A coreless motor drives each rotor of a palm-sized drone through one pair of gears. You have the small one.

All distances run from the motor's front face along its shaft. The shaft is 1.0 mm across and 5 mm long; a boss on the motor takes the first 0.5. The mating gear is acetal: 24 teeth, module 0.4, 20 degrees, profile shift -0.3, on a centre distance of 6.85. The ratio must be 2.4 to 1. The gear's teeth lie from 1.7 to 4.1, but its shaft floats 0.3 toward the motor and 0.4 away.

Motor and pinion are fitted together through a 5.4 hole. A cover's floor lies at 5.4. Torque peaks at 1.4 mN m, and the motor runs free at 48,000 rpm. Greased once, never again. Volume: 400,000 a year.

The ratio asks for 10 teeth. So few would be badly undercut at the root, so I shift the profile by +0.3, which answers the gear's -0.3 and thickens the teeth. The tip circle is then 5.04 mm and passes the 5.4 mm hole.

At peak the teeth carry 1.4 / 2.0 = 0.7 N, which plastic bears easily. PA6 runs well against acetal, better than a plastic on itself, and a precision mould makes teeth and bore in one cavity, so they stay concentric.

The pinion reaches from 1.2 to 4.6 mm. The floating gear wanders between 1.4 and 4.5, so its teeth always mesh over their full width. It also clears the motor's boss.

A plain tight bore could split a part this small. Instead the bore is slightly large, with three flats that are 0.06 mm tight on the shaft's diameter. A lead-in at the motor's end starts the press straight.

CAD program (CadQuery, mm):

```python
"""Pinion. The motor's front face lies at z = 12.4, and its shaft points to -z."""

import math
import cadquery as cq

DRAFT = 0.7
SLOPE = math.tan(math.radians(DRAFT))
MODULE = 0.4
PINION_TEETH = 10
SHIFT = 0.3
BACKLASH = 0.08
MOTOR_SHAFT = 1.0
PINION_Z = 7.8
PINION_L = 3.4
LEAD_IN = 0.3


def post(x, y, d, tip, root, slope=SLOPE):
    """A drafted round boss or core pin: d across at its tip, wider toward its root."""
    way = math.copysign(1, root - tip)
    length = abs(root - tip)
    cone = cq.Solid.makeCone(d / 2, d / 2 + slope * length, length, cq.Vector(x, y, tip), cq.Vector(0, 0, way))
    return cq.Workplane(obj=cone)


def mouth(x, y, d, z, way):
    """The lead-in of a seat of diameter d that opens at height z, upward (1) or downward (-1)."""
    cone = cq.Solid.makeCone(
        d / 2 - 0.1, d / 2 + LEAD_IN + 0.05, LEAD_IN + 0.15,
        cq.Vector(x, y, z - way * (LEAD_IN + 0.1)), cq.Vector(0, 0, way),
    )
    return cq.Workplane(obj=cone)


def seat(x, y, d, floor, top, tight):
    """A drafted bore for a smooth part of diameter d, with three flat ribs, without draft, that crush by tight and grip it."""
    ribs = (
        cq.Workplane("XY", origin=(x, y, floor))
        .polygon(3, 2 * (d - tight))
        .extrude(top - floor)
        .rotate((x, y, 0), (x, y, 1), 90)
    )
    return post(x, y, d + 0.06, floor, top).intersect(ribs)


def involute(teeth, shift, z):
    """The outline of a spur gear with a tooth on +x; pressure angle 20 degrees."""
    angle = math.radians(20)
    pitch = MODULE * teeth / 2
    base, tip, root = pitch * math.cos(angle), pitch + MODULE * (1 + shift), pitch - MODULE * (1.25 - shift)
    middle = (base + tip) / 2
    thick = MODULE * (math.pi / 2 + 2 * shift * math.tan(angle)) - BACKLASH / 2

    def roll(a):
        return math.tan(a) - a

    def half(r):
        return thick / 2 / pitch + roll(angle) - roll(math.acos(min(base / r, 1)))

    def point(r, side, tooth):
        a = 2 * math.pi * tooth / teeth + side * half(r)
        return r * math.cos(a), r * math.sin(a)

    outline = cq.Workplane("XY", origin=(0, 0, z)).moveTo(*point(root, -1, 0))
    for tooth in range(teeth):
        if tooth:
            outline = outline.lineTo(*point(root, -1, tooth))
        outline = (
            outline.lineTo(*point(base, -1, tooth))
            .threePointArc(point(middle, -1, tooth), point(tip, -1, tooth))
            .lineTo(*point(tip, 1, tooth))
            .threePointArc(point(middle, 1, tooth), point(base, 1, tooth))
            .lineTo(*point(root, 1, tooth))
        )
    return outline.close()


result = (
    involute(PINION_TEETH, SHIFT, PINION_Z)
    .extrude(PINION_L)
    .rotate((0, 0, 0), (0, 0, 1), 90)
    .cut(seat(0, 0, MOTOR_SHAFT, PINION_Z, PINION_Z + PINION_L, 0.06))
    .cut(mouth(0, 0, MOTOR_SHAFT, PINION_Z + PINION_L, 1))
)
```
